A grooving plane's iron is held in its wooden stock by this part alone. Distances run up the iron's face from the cutting edge; the face stands at 53.4°.

- The space between the iron and the wooden breast is 1.3 mm at the edge and opens at 12.1°. It is 8 mm wide and leaves the stock 99 mm up.
- The lowest 9.7 mm of height above the edge works inside a groove 5.3 mm wide.
- Shavings climb the iron and leave through an opening in the breast, whose top is 20.7 mm above the edge. They must not catch there.
- The cut pushes the iron up with about 70 N.
- The user drives the part in with a mallet and must be able to knock it out again.
- The workshop is unheated. 400 are needed yearly.

Friction does the holding. Beech on steel or beech has a coefficient near 0.4, good for about 22° on each face, so a 12.1° taper stays locked. The wedge is routed from 7.6 mm beech strip with the grain along it, which leaves 0.2 mm on each side of the mortise.

The point starts 10 mm above the edge, 0.6 mm thick so that it isn't a feather. From there a slope rises to the breast, which it meets at 20 mm, just below the top of the opening. Shavings are turned out before they can catch.

The point reaches into the groove, so 1.8 mm is taken off each side, tapering out over 24 mm. That leaves 4 mm at the tip.

Above the stock, a 19 mm neck swells into a rounded head about 30 mm deep. A tap under its overhang frees the wedge.

CAD program (OpenSCAD, mm):

```openscad
// Grooving wedge.

$fn = 96;

SHAVING = 0.2; // the edges stand so far below the sole
BED = 55;
BREAST = 65.5;
MORTISE_W = 8;
GROOVE_MOUTH = 10; // at the sole
GROOVE_IRON_L = 181;
GROOVE_IRON_T = 7;
TOP_T = 2;
WEDGE_T = MORTISE_W - 0.4;
// the point slopes up to the breast and meets it just below the top of the shavings' opening
POINT_X = 10;
POINT_T = 0.6;
KNEE_X = 20;
GROOVE_NECK = [101, 128];
NECK_W = 19;
HOLLOW_L = 8;
NECK_R = 1.6; // the cutter's radius under the finial
FINIAL = [[12, 30], [34, 19], [38, 9], [29, 0]]; // ends of its arcs, from the neck
RAMP_L = 24;
GROOVE_RAMP = 1.8;

ARC_STEPS = 32; // facets of each arc in the outline
eps = 0.01;

taper = atan((GROOVE_IRON_T - TOP_T) / GROOVE_IRON_L);
wedge_angle = BREAST - BED + taper;

// From the iron's face to the breast, x above the edge.
function wedge_width(x) =
    let (
        edge_x = SHAVING / tan(BED) + GROOVE_IRON_T / sin(BED),
        gap = (GROOVE_MOUTH - edge_x) * sin(BREAST) + SHAVING * cos(BREAST)
    )
    gap / cos(wedge_angle) + x * tan(wedge_angle);

function direction(p, q) = atan2(q.y - p.y, q.x - p.x);

// Points of an arc that leaves p at the given heading and ends in q, without p.
function tangent_arc(p, heading, q) =
    let (half_turn = direction(p, q) - heading)
    [for (i = [1 : ARC_STEPS])
        let (a = half_turn * i / ARC_STEPS)
        i == ARC_STEPS ? q
            : p + norm(q - p) * sin(a) / sin(half_turn)
                * [cos(heading + a), sin(heading + a)]];

// A chain of arcs, each tangent to the one before.
function tangent_arcs(p, heading, ends, i = 0) =
    i == len(ends) ? []
        : concat(
            tangent_arc(p, heading, ends[i]),
            tangent_arcs(ends[i], 2 * direction(p, ends[i]) - heading, ends, i + 1)
        );

shoulder_x = GROOVE_NECK[0];
finial_x = GROOVE_NECK[1];

shoulder = [shoulder_x, wedge_width(shoulder_x)];
hollow_end = [shoulder_x + HOLLOW_L, NECK_W];

// the finial's first arc rises square from the neck, the fillet touches both
finial_rise = FINIAL[0].y - NECK_W;
finial_r = (pow(FINIAL[0].x, 2) + pow(finial_rise, 2)) / (2 * FINIAL[0].x);
fillet_angle = asin(NECK_R / (finial_r + NECK_R));
fillet_x = finial_x + finial_r - (finial_r + NECK_R) * cos(fillet_angle);
fillet_start = [fillet_x, NECK_W];
fillet_end = [fillet_x, NECK_W + NECK_R]
    + NECK_R * [cos(fillet_angle), -sin(fillet_angle)];

module outline() {
    polygon(concat(
        [
            [POINT_X, 0],
            [POINT_X, POINT_T],
            [KNEE_X, wedge_width(KNEE_X)],
            shoulder
        ],
        tangent_arc(shoulder, 2 * direction(shoulder, hollow_end), hollow_end),
        [fillet_start],
        tangent_arcs(
            fillet_start, 0,
            concat([fillet_end], [for (p = FINIAL) [finial_x + p.x, p.y]])
        )
    ));
}

module ramp(inward) {
    rotate([90, 0, 0])
        linear_extrude(2 * NECK_W, center = true)
            polygon([
                [POINT_X - eps, -inward * eps],
                [POINT_X + RAMP_L * (1 + eps / GROOVE_RAMP), -inward * eps],
                [POINT_X - eps, inward * GROOVE_RAMP * (1 + eps / RAMP_L)]
            ]);
}

difference() {
    linear_extrude(WEDGE_T) outline();

    // the point goes down into the groove, so it is narrower than the iron
    for (side = [[0, 1], [WEDGE_T, -1]])
        translate([0, 0, side[0]]) ramp(side[1]);
}
```
